A pump is anchored to its plinth by the casing's feet alone, and this part supports the rear of the motor that overhangs behind them. It stands on the flat plinth, which has no anchors here, and carries two flat pads 75 mm above it, each 21 mm long along the shaft, with blind M8 threads 63 mm to either side of the shaft's middle plane; between the pads, cooling fins hang to 55 mm above the plinth in the middle and to 61 mm at 43 mm out. It should bear the whole pump's 80 kg in case that is set down on it, 80 × 9.81 = 785 N, in a damp pump room, and 3,000 are needed a year.

The load comes down at two points 126 mm apart, with fins hanging between them. An open V fits this: two legs run from a 42 mm sole out to the bolts, and its inner edge stays about 1.5 mm clear of the nearest fins.

Each leg leans by 33° and takes 393 / cos 33° = 470 N. Its outer rim, 7 mm thick and 23 mm deep, has some 160 mm², so the direct stress is only about 3 MPa. A 6 mm web stiffens the rim and ties the legs together.

Aluminium resists the damp and is light. A permanent mould gives the same casting 3,000 times a year. It parts in the middle plane, from which the sides are drafted by 2°.

The sole and the top are milled to a height of 75 mm, so that the prop neither lifts the motor nor leaves it hanging. Each lug has a 9 mm hole and, underneath, a milled seat 16 mm across, which leaves 10 mm under the pad. The sole has no holes, as the plinth has no anchors there.

The part in CadQuery (millimetres):

```python
"""Motor prop. An open V under the rear pads; its sole lies on z = 0."""

import math
import cadquery as cq

SHAFT_HEIGHT = 160
BLEND = 3
PROP_HOLE = 63  # from the middle plane
PAD_FACE = 85
PAD_EDGE = 72.5
PROP_SOLE, PROP_THICK, PROP_LUG, PROP_RELIEF, PROP_STOCK = 43, 23, 10, 16, 1.5
PROP_RIM, PROP_WEB, PROP_FORK, PROP_SHOULDER, PROP_LEDGE = 7, 6, 46, 63, (1.2, 6)
PROP_WEB_EDGE = [(PROP_FORK - 1, 59.5, 2), (34.5, 59, 3), (13, 23, 6)]
CLEARANCE = {4: 4.5, 5: 5.5, 6: 6.6, 8: 9, 10: 11}


def across(x):
    return cq.Location(cq.Plane.named("YZ", (x, 0, 0)))


def outline(points):
    """A closed wire through corners (u, v, corner radius)."""
    face = cq.Face.makeFromWires(cq.Wire.makePolygon([cq.Vector(u, v, 0) for u, v, _ in points], close=True))
    for u, v, radius in points:
        corner = min(face.Vertices(), key=lambda vertex: math.hypot(vertex.X - u, vertex.Y - v))
        face = face.fillet2D(radius, [corner])
    return face.outerWire()


def both_sides(points):
    """Half an outline and its mirror image about u = 0."""
    return points + [(-p[0], *p[1:]) for p in reversed(points)]


def drafted(points, start, end, taper):
    """An outline drawn across x = start, narrowing towards x = end."""
    wire = outline(points)
    narrow = wire.offset2D(-abs(end - start) * math.tan(math.radians(taper)), "intersection")[0]
    return cq.Workplane(obj=cq.Solid.makeLoft([wire.moved(across(start)), narrow.moved(across(end))]))


def prop_recess():
    """The hollow between the prop's rim and its web, on the rear side."""
    top = SHAFT_HEIGHT - PAD_FACE
    splay = math.atan2(PROP_SHOULDER - PROP_SOLE / 2, top - PROP_LUG)
    foot = PROP_SOLE / 2 + PROP_RIM * (math.tan(splay) - 1 / math.cos(splay))
    plan = both_sides([(foot, PROP_RIM, 5), (PROP_FORK + 1, PROP_RIM + (PROP_FORK + 1 - foot) / math.tan(splay), 8), (PROP_FORK + 1, top + 10, 5)])
    return drafted(plan, PROP_THICK / 2 + 1, PROP_WEB / 2, 3).edges("<X").fillet(BLEND)


def prop_body(stock):
    """The prop as cast, of T section and drafted from its middle plane, with that much stock on sole and top."""
    top, lug, recess = SHAFT_HEIGHT - PAD_FACE + stock, SHAFT_HEIGHT - PAD_FACE - PROP_LUG - 1, prop_recess()
    ledge, step = PAD_EDGE + PROP_LEDGE[0], lug + PROP_LEDGE[1]  # the lower half of each lug stands out
    rim = [(PROP_SOLE / 2 - 0.6 * stock, -stock, 8), (PROP_SHOULDER, lug, 2), (ledge, lug, 2.5), (ledge, step - 1, 2), (PAD_EDGE, step + 1, 1.5),
           (PAD_EDGE, top, 2), (PROP_FORK, top, 2)]
    plan = both_sides(rim + PROP_WEB_EDGE)
    return (
        drafted(plan, 0, PROP_THICK / 2, 2)
        .union(drafted(plan, 0, -PROP_THICK / 2, 2))
        .edges("<X or >X")
        .fillet(1.2)
        .cut(recess)
        .cut(recess.mirror("YZ"))
    )


top = SHAFT_HEIGHT - PAD_FACE
seats = cq.Workplane("XY", origin=(0, 0, top - PROP_LUG)).pushPoints([(0, -PROP_HOLE), (0, PROP_HOLE)])
prop = (
    prop_body(PROP_STOCK)
    .intersect(cq.Workplane("XY").box(2 * PROP_THICK, 2 * PAD_FACE, top, centered=(True, True, False)))
    .cut(seats.circle(CLEARANCE[8] / 2).extrude(PROP_LUG))
    .cut(seats.circle(PROP_RELIEF / 2).extrude(-30))
)

result = prop
```
